At the end of each arm of a spraying drone this part joins motor, arm tube and speed controller. Coordinates are from the rotor's axis, x outward, heights from the tube's axis.

The 40 mm tube ends at x = -48; a separate half-shell closes over it from above, with M3 screws at x = -99.5 and -88.5, y = ±25.5. The motor, 84 mm across, sits at height 14 on four M4 screws on a 36 mm circle, with a 28 mm spigot 3 mm deep. Three leads go down through 8 mm grommets at radius 28 on the tube's side; the supply plug enters through an 18 mm grommet at height -7.5. The controller, 44 x 36 x 18 mm, stands on a cover screwed on from below at (-39, ±20) and (33, ±20), near height -24. A lamp 38 mm wide looks out at the nose. Thrust reaches 110 N and torque 6 N m. The bay must shed heat and keep out spray. 1,200 a year.

One piece from tube to nose gives the thrust a direct path and the controller a closed metal box that cools it. I mill it from 6061 block, which conducts heat well, and anodise it. A casting would need tools and then machining on nearly every face.

The tube lies in a half-round cradle, bored to 40.1 mm over 63 mm of length. At the end next to the motor a closed collar surrounds the tube's last 5 mm. The motor stands on a 3 mm roof; at 6 N m each of its four screws sees about 83 N sideways.

Below the roof is the controller's bay, 47 mm wide and open underneath. Slots 4.4 mm wide, 7 mm apart, cut fins into both sides and come within 1.5 mm of the bay, so heat has a short way out. Four corner bosses take the cover's screws, and the round nose has a window for the lamp. Everything is reached from below, from above and from the tube's end.

The model, in FreeCAD:

```python
"""Motor mount. Cradle for the tube, seat for the motor, and a finned bay for the controller with the lamp in its nose."""

import math
import FreeCAD as App
import Part
from FreeCAD import Vector

SIDES = (1, -1)
CLEAR = {3: 3.4, 4: 4.5, 5: 5.5}  # clearance holes
EASE_DEEP = 6.5
TUBE_SEAT = 40.1
CLAMP_GAP = 0.5
CRADLE_START, COLLAR_START, TUBE_END, POD_START, NOSE_R = -111, -53, -48, -46, 58
SHELL_R = 23
FLANGE_W = 58
FLANGE_LOW = -7
CAP_THREAD = 11
POD_CORNER = 6
POD_BOTTOM, NOSE_TOP, SEAT_LOW, SEAT_Z, ROOF_Z = -24, 2, 11.5, 14, 11
BAY_W, BAY_START, BAY_NOSE_R, BAY_LOW, BAY_R, BAY_CORNER = 47, -43.5, 54.5, -1, 39, 4.2  # the controller's bay
FIN_SLOT, FIN_ROOT, FIN_TOP, FIN_XS = 4.4, 25, -5, range(-38, 40, 7)
COMB_XS = (-105, -94, -83, -76, -69)
CAP_SCREWS = [(x, s * 25.5) for x in (-99.5, -88.5) for s in SIDES]
COVER_SCREWS, COVER_BOSS, COVER_THREAD = [(x, s * 20) for x in (-39, 33) for s in SIDES], 4, (7.5, 9.5)
WIRE_HOLE_D, WIRE_HOLE_Z = 18, -7.5
WINDOW_W = 38
WINDOW_TOP = -10
PHASES, PHASE_HOLE = [(-28 * math.cos(math.radians(a)), 28 * math.sin(math.radians(a))) for a in (-20, 0, 20)], 8
BELL_D = 84
BASE_TUBE = 28
MOTOR_SCREWS = [(18 * math.cos(math.radians(a)), 18 * math.sin(math.radians(a))) for a in (45, 135, 225, 315)]


def hole(at, way, d, depth, point=False):
    """A round hole from at, along way; with point, it ends in a drill's 140 degree cone."""
    at, way = Vector(*at), Vector(*way)
    tool = Part.makeCylinder(d / 2, depth, at, way)
    if point:
        tool = tool.fuse(Part.makeCone(d / 2, 0, d / 2 * math.tan(math.radians(20)), at + way * depth, way))
    return tool


def prism(half, place, way):
    """Extrude a profile that is symmetric about its x axis, given by one half.

    Each step is (x, y) for a line to that point, or (x, y, cx, cy) for an arc round (cx, cy).
    """
    edges = []
    for s in SIDES:
        side = []
        for a, b in zip(half, half[1:]):
            p, q = Vector(a[0], s * a[1], 0), Vector(b[0], s * b[1], 0)
            if len(b) == 2:
                side.append(Part.LineSegment(p, q).toShape())
            else:
                centre = Vector(b[2], s * b[3], 0)
                middle = (p - centre) + (q - centre)
                middle.normalize()
                side.append(Part.Arc(p, centre + middle * (p - centre).Length, q).toShape())
        edges += side[::s]  # out along one side, back along the other
    face = Part.Face(Part.Wire(edges))
    face.Placement = place
    return face.extrude(way)


def upright(half, low, high):
    return prism(half, App.Placement(Vector(0, 0, low), App.Rotation()), Vector(0, 0, high - low))


def lengthwise(half, start, end):
    """A prism along x; its half profile is in (z, y)."""
    place = App.Placement(Vector(start, 0, 0), App.Rotation(Vector(0, 1, 0), -90))
    return prism(half, place, Vector(end - start, 0, 0))


def nose(side, nose_r, corner):
    """The round nose, with a rounded corner to the straight side."""
    y = side - corner
    x = math.sqrt((nose_r - corner) ** 2 - y ** 2)
    k = nose_r / (nose_r - corner)
    return [(x, side), (k * x, k * y, x, y), (nose_r, 0, 0, 0)]


def pod_plan(wide, start, nose_r, corner):
    """A bar from start to the round nose."""
    return [(start, 0), (start, wide / 2)] + nose(wide / 2, nose_r, corner)


def bay_plan(front_r):
    """The controller's bay, round the bosses of the cover's screws."""
    (rear, side), front = COVER_SCREWS[0], COVER_SCREWS[2][0]
    boss_r, r = COVER_BOSS - 0.5, BAY_CORNER - 0.1
    top, low = BAY_W / 2, side - COVER_BOSS
    boss_y, y = low + boss_r, top - r
    # the bay's corners run straight into the round corners of the bosses
    dx = math.sqrt((boss_r + r) ** 2 - (y - boss_y) ** 2)
    k = boss_r / (boss_r + r)
    touch_y = boss_y + k * (y - boss_y)
    rear_x, left_x, right_x = rear + 0.5, front - 0.5, front + 0.5
    plan = [
        (BAY_START, 0),
        (BAY_START, low - r),
        (BAY_START + r, low, BAY_START + r, low - r),
        (rear_x, low),
        (rear_x + k * dx, touch_y, rear_x, boss_y),
        (rear_x + dx, top, rear_x + dx, y),
        (left_x - dx, top),
        (left_x - k * dx, touch_y, left_x - dx, y),
        (left_x, low, left_x, boss_y),
    ]
    if front_r < math.hypot(front + COVER_BOSS, side):
        # the nose ends at the front bosses
        return plan + nose(low, front_r, r)
    plan += [
        (right_x, low),
        (right_x + k * dx, touch_y, right_x, boss_y),
        (right_x + dx, top, right_x + dx, y),
    ]
    return plan + nose(top, front_r, BAY_CORNER)


def fin_slots(xs, top):
    r = FIN_SLOT / 2
    half = [(0, 0), (r, r, r, 0), (10, r), (10, 0)]
    return [
        prism(half, App.Placement(Vector(x, s * FIN_ROOT, top), App.Rotation(Vector(0, 0, 1), s * 90)), Vector(0, 0, -30))
        for x in xs for s in SIDES
    ]


# cradle, with a 9 mm fillet under the flange
ease_z = FLANGE_LOW - 9
ease_y = math.sqrt((SHELL_R + 9) ** 2 - ease_z ** 2)
k = SHELL_R / (SHELL_R + 9)
cradle = lengthwise([
    (-CLAMP_GAP, 0),
    (-CLAMP_GAP, FLANGE_W / 2),
    (FLANGE_LOW, FLANGE_W / 2),
    (FLANGE_LOW, ease_y),
    (k * ease_z, k * ease_y, ease_z, ease_y),
    (-SHELL_R, 0, 0, 0),
], CRADLE_START, POD_START)

shoulder = SHELL_R * math.cos(math.radians(45))
collar = lengthwise([
    (-1, 0),
    (-1, FLANGE_W / 2),
    (2 * shoulder - FLANGE_W / 2, FLANGE_W / 2),
    (shoulder, shoulder),
    (SHELL_R, 0, 0, 0),
], COLLAR_START, POD_START)

pod = upright(pod_plan(FLANGE_W, POD_START, NOSE_R, POD_CORNER), POD_BOTTOM, NOSE_TOP)
neck = upright(pod_plan(FLANGE_W, POD_START, BELL_D / 2, 0.5), NOSE_TOP, SEAT_LOW)

ease_y = FLANGE_W / 2 + EASE_DEEP
ease_x = -math.sqrt((BELL_D / 2 + EASE_DEEP) ** 2 - ease_y ** 2)
k = BELL_D / 2 / (BELL_D / 2 + EASE_DEEP)
seat = upright([
    (POD_START, 0),
    (POD_START, FLANGE_W / 2),
    (ease_x, FLANGE_W / 2),
    (k * ease_x, k * ease_y, ease_x, ease_y),
    (BELL_D / 2, 0, 0, 0),
], SEAT_LOW, SEAT_Z)

mount = pod.multiFuse([neck, seat, collar, cradle]).removeSplitter()

# bay and lamp window, from below
mount = mount.cut(upright(bay_plan(BAY_NOSE_R), POD_BOTTOM, BAY_LOW))
mount = mount.cut(upright(bay_plan(BAY_R), BAY_LOW, ROOF_Z))
mount = mount.cut(Part.makeBox(16, WINDOW_W, 20, Vector(BAY_NOSE_R - 8, -WINDOW_W / 2, WINDOW_TOP - 20)))

# cooling fins
mount = mount.cut(fin_slots(FIN_XS, FIN_TOP))
mount = mount.cut(fin_slots(COMB_XS, 0))

mount = mount.cut(hole((TUBE_END, 0, 0), (-1, 0, 0), TUBE_SEAT, 70))
mount = mount.cut(hole((TUBE_END, 0, WIRE_HOLE_Z), (1, 0, 0), WIRE_HOLE_D, 10))
mount = mount.cut([hole((x, y, 0), (0, 0, -1), 3, CAP_THREAD) for x, y in CAP_SCREWS])
for d, depth, point in ((3, COVER_THREAD[0], False), (2.5, COVER_THREAD[1], True)):
    mount = mount.cut([hole((x, y, POD_BOTTOM), (0, 0, 1), d, depth, point) for x, y in COVER_SCREWS])
for d, places in ((BASE_TUBE + 0.1, [(0, 0)]), (CLEAR[4], MOTOR_SCREWS), (PHASE_HOLE, PHASES)):
    mount = mount.cut([hole((x, y, SEAT_Z), (0, 0, -1), d, SEAT_Z - ROOF_Z) for x, y in places])

result = mount.removeSplitter()
Part.show(result)
```
